This fixed part carries helium between a rotating valve disc above it and a gas-driven piston below. Datum: z = 0, 8 mm below the head base's lower face.

- Disc: 20 mm across, turns on the stem at z = 39, pressed on with 250 N. It needs two 4 mm ports at radius 6.5 and a 6 mm return port in the centre.
- Base: 30 mm bore, with a return groove from z = 21.5 to 32.5. Its lower face has four M4 threads on a 42 mm circle and a 3.2 mm dowel hole at x = 23.
- A 60 mm bore surrounds z = 0 to 8 and must be sealed.
- An M4 screw-in orifice stands at x = -23.
- Below, a piston's seal slides on 29.9 mm from z = -36.5 to -4.5. When its upper edge sinks below z = -29.5, gas above it must vent to a port.
- A 27 × 5 mm rubber ring stops the piston at z = -43.
- Dry helium, 22 and 8 bar.
- 400 a year.

Disc and piston seal both rub on this part without oil, so it needs a hard, fine surface. It is turned from 6061-T6, hard-anodised, and lapped on the disc's face.

It is a 29.9 mm rod from z = -40 to 39 with a 59.9 × 8 mm collar. The two 4 mm ports run straight through. The 6 mm return bore stops just below the cross hole at z = 27, leaving 1.5 mm between it and each port.

O-ring grooves at z = 19.5 and 34.5 straddle the return groove, and a third runs round the collar. All three squeeze a 2 mm cord 25%.

Screw heads sit in 8 mm counterbores, 5 mm deep. Dowel and orifice, opposite each other, let the stem seat one way only.

A 1.2 mm hole at z = -29.5 leads into one port as the vent. Its mouth is countersunk to 1.6 mm to spare the seal. A 2 mm recess in the nose holds the rubber ring.

CAD program (OpenSCAD, mm):

```openscad
// Valve stem.

$fn = 96;
eps = 0.01;

BASE_Z = 366;
RETURN_Z = 385;
VALVE_Z = 397;
SLIP = 0.1;
PRESS = 0.03;
EDGE = 0.5;
M4 = 4;
CLEAR_M4 = 4.5;
COLLAR_RING = 57;
STEM_RING = 27;
GROOVE_W = 2.65;  // for a cord of 2
GAS_HOLE = 8;
STEM_D = 30;
NOSE_L = 40;
COLLAR_D = 60;
COLLAR_T = 8;
STEM_RING_OFFSET = 7.5;
COLLAR_Z = BASE_Z - COLLAR_T;
STEM_H = VALVE_Z - COLLAR_Z;
EXHAUST_Z = RETURN_Z - COLLAR_Z - GAS_HOLE / 2;
VALVE_PORT = 4;
VALVE_PORT_R = 6.5;
EXHAUST_D = 6;
ORIFICE_R = 23;
DOWEL = [3, 8];
STEM_PCD = 42;
STEM_COUNTERBORE = [8, 5];
BUMPER = [27, 17.5, 5];
BUMPER_SEAT = 2;
STROKE = 25;
SLACK = 3;
POST_HEAD_T = 4;
CAP_FLOOR = 5;
CAP_INNER_SEAL = 45.5;
POST_SHANK = CAP_FLOOR + SLACK;
CAP_Z = COLLAR_Z - NOSE_L + BUMPER_SEAT - BUMPER[2] - STROKE - POST_HEAD_T - POST_SHANK;
SEAL_W = 2;
SNUBBER_D = 1.2;
SNUBBER_MOUTH = 1.6;
SNUBBER_LEAD = 3;
SNUBBER_Z = CAP_Z + CAP_INNER_SEAL + SEAL_W + SNUBBER_LEAD - COLLAR_Z;

function polar(r, angle) = [r * cos(angle), r * sin(angle)];

function circle_of(pcd, count, start = 0) =
    [for (k = [0 : count - 1]) polar(pcd / 2, start + 360 * k / count)];

VALVE_PORT_XY = circle_of(2 * VALVE_PORT_R, 2, 90);
STEM_XY = circle_of(STEM_PCD, 4, 45);
STEM_RING_Z = [for (side = [-1, 1]) RETURN_Z + side * STEM_RING_OFFSET];

d = STEM_D - SLIP;
collar = COLLAR_D - SLIP;

// A rod with both rims chamfered.
module rod(d, z0, z1) {
    r = d / 2;
    rotate_extrude()
        polygon([
            [0, z0], [r - EDGE, z0], [r, z0 + EDGE],
            [r, z1 - EDGE], [r - EDGE, z1], [0, z1]
        ]);
}

module bore(d, z0, z1) {
    translate([0, 0, z0])
        cylinder(d = d, h = z1 - z0);
}

module holes(places, d, z0, z1) {
    for (place = places)
        translate(place)
            bore(d, z0, z1);
}

module groove(d0, d1, middle, width) {
    rotate_extrude()
        translate([d0 / 2, middle - width / 2])
            square([(d1 - d0) / 2, width]);
}

// A place whose z axis points away from the stem's.
module radial(z, angle = 0, r = 0) {
    translate([0, 0, z])
        rotate(angle)
            translate([r, 0, 0])
                rotate([0, 90, 0])
                    children();
}

// Goes down from z = 0, with a 90 degree countersink.
module countersunk_hole(d, mouth, depth) {
    bore(d, -depth, eps);
    translate([0, 0, -mouth / 2])
        cylinder(r1 = 0, r2 = mouth / 2 + eps, h = mouth / 2 + eps);
}

difference() {
    union() {
        rod(d, -NOSE_L, STEM_H);
        rod(collar, 0, COLLAR_T);
    }
    bore(BUMPER[0], -NOSE_L - eps, BUMPER_SEAT - NOSE_L);
    groove(COLLAR_RING, COLLAR_D, COLLAR_T / 2, GROOVE_W);
    for (z = STEM_RING_Z)
        groove(STEM_RING, STEM_D, z - COLLAR_Z, GROOVE_W);
    holes(VALVE_PORT_XY, VALVE_PORT, -NOSE_L - eps, STEM_H + eps);
    bore(EXHAUST_D, EXHAUST_Z, STEM_H + eps);
    radial(RETURN_Z - COLLAR_Z)
        bore(EXHAUST_D, 0, STEM_D);
    // Snubber: near the bottom of the stroke the piston's seal uncovers this hole, the gas above it escapes into the port,
    // and the piston turns about 1.5 short of its lower stop.
    radial(SNUBBER_Z, 90, d / 2)
        countersunk_hole(SNUBBER_D, SNUBBER_MOUTH, d / 2 - VALVE_PORT_R);
    holes(STEM_XY, CLEAR_M4, -eps, COLLAR_T + eps);
    holes(STEM_XY, STEM_COUNTERBORE[0], -eps, STEM_COUNTERBORE[1]);
    holes([[-ORIFICE_R, 0]], M4, -eps, COLLAR_T + eps);
    holes([[ORIFICE_R, 0]], DOWEL[0] - PRESS, COLLAR_T - DOWEL[1] / 2, COLLAR_T + eps);
}
```
